- Rain-tight skin of a six-rotor drone; a frame inside carries the loads.
- Datum: body centre, at the arms' axes. Arms every 60° from 30°; 0° is aft.
- In each arm: a 32 mm tube to radius 385, then a 33.7 mm sleeve. A 2 mm O-ring sits at radius 388 on a 30.9 mm groove floor. Motor pods begin at 446.3.
- Brackets hang under every arm, radius 400 to 444, from 9 mm below the axis.
- Floor plate at -42. Ten M3 threads on an oval with end centres ±68 and radius 110: 0° and ±64° at each end, and x ±29.
- Foam seals 5.4 mm wide, outer end radius 131, at +31 (lid) and -42 (belly). Lid lugs reach end radius 118.6.
- Antenna feet, 28 x 13 mm, rise through the 90° and 270° arms at radius 215.
- Cord clips screw on at x ±58, height -4.7.
- -10 to +40 °C. Cheap tooling. 200 a year.

With no flight load to carry, the skin can be 1.5 mm polypropylene, rotomoulded as one closed shell. One simple mould gives body and arms without a joint; a router then opens the hatches.

PP moves a lot with heat: 444 mm x 0.00011 x 30 K is about 1.5 mm at an arm's end. So the arms are trimmed at radius 444, which leaves 2.3 mm to the pods. A jig bores each end to 34 mm where the O-ring runs, which squeezes it by 22%, and to 35 mm outside that, so that the ring passes freely. Notches from radius 397.5 clear the brackets by 2.5 mm. The ten floor holes are 5.5 mm wide for M3, and the antenna slots have 2 mm of play all round.

The arms taper from 48 to 36 mm and blend into the body. A 4 mm curb round the upper hatch holds the lid's seal and keeps water from running in. The hatch leaves the lid's lugs 0.4 mm of play.

The model, in CadQuery:

```python
"""Airframe. Heights run from the ground, so the brief's datum lies at Z = 362; X points aft."""

import math
import cadquery as cq

ARM_ANGLES = (30, 90, 150, 210, 270, 330)
SPINE = 68  # the body is an oval; its round ends are centred this far fore and aft
HULL_Z = (320, 393)
HULL_R, HULL_BULGE_Z, SEAM_R = 139, 352, 131
DRIP_R, DRIP_ROUND = 134, 2  # the underside reaches past the belly's flange, as a land for its seal and a drip edge
HULL_WALL = 1.5
CURB, CURB_ROUND = ((126, 0), (125.6, 4)), 2.5  # rain curb under the lid, radius and height; the lid's seal is stretched round it
HATCH_R, FLOOR_HATCH_R = 119, 104
ARM_Z = 362
ARM_D = 36
ARM_ROOT, ARM_ROOT_D, ARM_TAPER_END = 110, 48, 380  # the arm's top line is level
ROOT_BLEND = 14
SKIN_END, SKIN_SPARE, SKIN_PLAY = 444, 6, 2.5
CUFF_D, CUFF_FLARE, CUFF_BORE = 37, (388, 396), 35  # the skin's end is wider inside than the O-ring, which passes it freely
ARM_BORE, ARM_BORE_LEN = 34, 24  # behind the cuff
BRACKET_R = 422
BRACKET_LEN = 44
SADDLE_EDGE = -9
FLOOR_SCREW_R = 110
FLOOR_SCREW_X, FLOOR_SCREW_ANGLE, FLOOR_SCREW_HOLE = 29, 64, 5.5  # the wide holes let the skin grow and shrink
CLIP_X = 58
CLIP_Z = 362
CLIP_SCREW_Z = -4.7
GNSS_R = 215
GNSS_FOOT = (28, 13)
GNSS_PLAY = 2


def placed(tool, places):
    return cq.Workplane("XY").newObject([tool.val().moved(place) for place in places])


def oval(section):
    """A half section, radius and height, swept round the body's oval."""
    side = cq.Workplane("YZ", origin=(-SPINE, 0, 0)).placeSketch(section)
    half = side.revolve(180, (0, 0, 0), (0, 1, 0)).union(side.extrude(2 * SPINE))
    return half.union(half.rotate((0, 0, 0), (0, 0, 1), 180))


def oval_plug(r, z, height):
    return cq.Workplane("XY", origin=(0, 0, z)).slot2D(2 * SPINE + 2 * r, 2 * r).extrude(height)


BAND = cq.Edge.makeThreePointArc(
    cq.Vector(DRIP_R, HULL_Z[0], 0), cq.Vector(HULL_R, HULL_BULGE_Z, 0), cq.Vector(SEAM_R, HULL_Z[1], 0)
)
BAND_X, BAND_MID, BAND_ARC = BAND.arcCenter().x, BAND.arcCenter().y, BAND.radius()
ARMS = [cq.Location((0, 0, ARM_Z), (0, 0, 1), a) for a in ARM_ANGLES]


def band_radius(z, inset=0):
    return BAND_X + math.sqrt((BAND_ARC - inset) ** 2 - (z - BAND_MID) ** 2)


def arm_taper(inset=0):
    """An arm's tapered length, from the body's middle at the arm's height."""
    return (
        cq.Workplane("YZ", origin=(ARM_ROOT, 0, 0))
        .moveTo(0, (ARM_D - ARM_ROOT_D) / 2)
        .circle(ARM_ROOT_D / 2 - inset)
        .workplane(offset=ARM_TAPER_END - ARM_ROOT)
        .moveTo(0, 0)
        .circle(ARM_D / 2 - inset)
        .loft()
    )


def airframe_body(inset=0):
    """The closed shell's outside as it is moulded, or the room that lies inset within it."""
    low, high = HULL_Z[0] - 12, HULL_Z[1] + 12
    bottom, top = HULL_Z[0] + inset, HULL_Z[1] - inset
    band = (
        cq.Sketch()
        .arc(*[(band_radius(z, inset), z) for z in (low, BAND_MID, high)])
        .segment((0, high))
        .segment((0, low))
        .close()
        .assemble()
    )

    tip, r, cuff = SKIN_END + SKIN_SPARE - inset, ARM_D / 2 - inset, CUFF_D / 2 - inset
    arm_end = (
        cq.Workplane("XY")
        .polyline([(ARM_TAPER_END, 0), (tip, 0), (tip, cuff), (CUFF_FLARE[1], cuff), (CUFF_FLARE[0], r), (ARM_TAPER_END, r)])
        .close()
        .revolve(360, (0, 0, 0), (1, 0, 0))
    )
    arm = arm_taper(inset).union(arm_end)

    (curb_foot, _), (curb_top, curb_h) = CURB
    curb = (
        cq.Sketch()
        .polygon([(0, top), (curb_foot - inset, top), (curb_top - inset, top + curb_h), (0, top + curb_h), (0, top)])
        .vertices(">XY")
        .fillet(CURB_ROUND - inset)
    )

    slab = cq.Workplane("XY").box(1000, 1000, 50, centered=(True, True, False))
    body = oval(band).union(placed(arm, ARMS))
    body = (
        body.edges("%BSPLINE")
        .filter(lambda e: math.hypot(e.Center().x, e.Center().y) < SPINE + HULL_R)
        .fillet(ROOT_BLEND + inset)
    )
    body = body.cut(slab.translate((0, 0, bottom - 50)))
    body = body.edges("<Z").fillet(DRIP_ROUND - inset)
    body = body.cut(slab.translate((0, 0, top))).union(oval(curb))
    if inset:
        foot = cq.Sketch().polygon([
            (curb_foot - 2 * inset, top),
            (curb_foot - inset / 2, top),
            (curb_foot - 2 * inset, top + 1.5 * inset),
            (curb_foot - 2 * inset, top),
        ])
        body = body.union(oval(foot))  # the wall is even round the curb's foot
    return body


FLOOR_SCREWS = [
    *[(end * SPINE + FLOOR_SCREW_R * math.cos(math.radians(a)), FLOOR_SCREW_R * math.sin(math.radians(a)))
      for end, ahead in ((1, 0), (-1, 180))
      for a in (ahead - FLOOR_SCREW_ANGLE, ahead, ahead + FLOOR_SCREW_ANGLE)],
    *[(sx * FLOOR_SCREW_X, sy * FLOOR_SCREW_R) for sx in (-1, 1) for sy in (-1, 1)],
]
CLIPS = [
    cq.Location((x, 0, CLIP_Z), (0, 0, 1), a) * cq.Location((HULL_R, 0, 0))
    for x in (-CLIP_X, CLIP_X) for a in (90, 270)
]
CLIP_LEAN = math.degrees(math.asin((CLIP_Z + CLIP_SCREW_Z - BAND_MID) / BAND_ARC))
CLIP_SCREW = cq.Location((-BAND_ARC, 0, BAND_MID - CLIP_Z), (0, 1, 0), -CLIP_LEAN)  # from the middle of the band's arc
CUFF_LEN = SKIN_END - CUFF_FLARE[1]
NOTCH_R, NOTCH_Z = BRACKET_R - BRACKET_LEN / 2 - SKIN_PLAY, SADDLE_EDGE + 0.5
GNSS_SLOT = [size + 2 * GNSS_PLAY for size in GNSS_FOOT]
GNSS_SLOT_Z = ARM_Z + ARM_D / 2 - 5


def make_airframe():
    airframe = (
        airframe_body()
        .cut(airframe_body(HULL_WALL))
        .cut(oval_plug(HATCH_R, HULL_Z[1] - 4, 12))
        .cut(oval_plug(FLOOR_HATCH_R, HULL_Z[0] - 4, 12))
    )

    gnss_slots = (
        cq.Workplane("XY", origin=(0, 0, GNSS_SLOT_Z))
        .pushPoints([(0, GNSS_R), (0, -GNSS_R)])
        .slot2D(*GNSS_SLOT, angle=90)
        .extrude(10)
    )
    clip_hole = cq.Workplane("YZ", origin=(BAND_ARC + 0.06, 0, 0)).circle(2.4 / 2).extrude(-3)
    floor_holes = (
        cq.Workplane("XY", origin=(0, 0, HULL_Z[0]))
        .pushPoints(FLOOR_SCREWS)
        .circle(FLOOR_SCREW_HOLE / 2)
        .extrude(3)
    )

    # the spare end, the cuff's bore and the O-ring's seat, with the drills' points; the first leads the O-ring in
    spare_end = SKIN_END + SKIN_SPARE + 1
    cuff_end = SKIN_END - CUFF_LEN
    seat_end = cuff_end - ARM_BORE_LEN
    arm_bore = (
        cq.Workplane("XY")
        .polyline([
            (spare_end, 0),
            (spare_end, CUFF_D / 2 + 2),
            (SKIN_END, CUFF_D / 2 + 2),
            (SKIN_END, CUFF_BORE / 2),
            (cuff_end, CUFF_BORE / 2),
            (cuff_end - 0.6 * (CUFF_BORE - ARM_BORE) / 2, ARM_BORE / 2),
            (seat_end, ARM_BORE / 2),
            (seat_end - 0.6, ARM_BORE / 2 - 1),
            (seat_end - 0.6, 0),
        ])
        .close()
        .revolve(360, (0, 0, 0), (1, 0, 0))
    )
    notch = (
        cq.Workplane("XY")
        .box(CUFF_LEN, 2 * CUFF_D, CUFF_D, centered=(False, True, False))
        .translate((NOTCH_R, 0, NOTCH_Z - CUFF_D))
    )

    return (
        airframe.cut(gnss_slots)
        .cut(placed(clip_hole, [clip * CLIP_SCREW for clip in CLIPS]))
        .cut(floor_holes)
        .cut(placed(arm_bore, ARMS))
        .cut(placed(notch, ARMS))
    )


result = make_airframe()
```
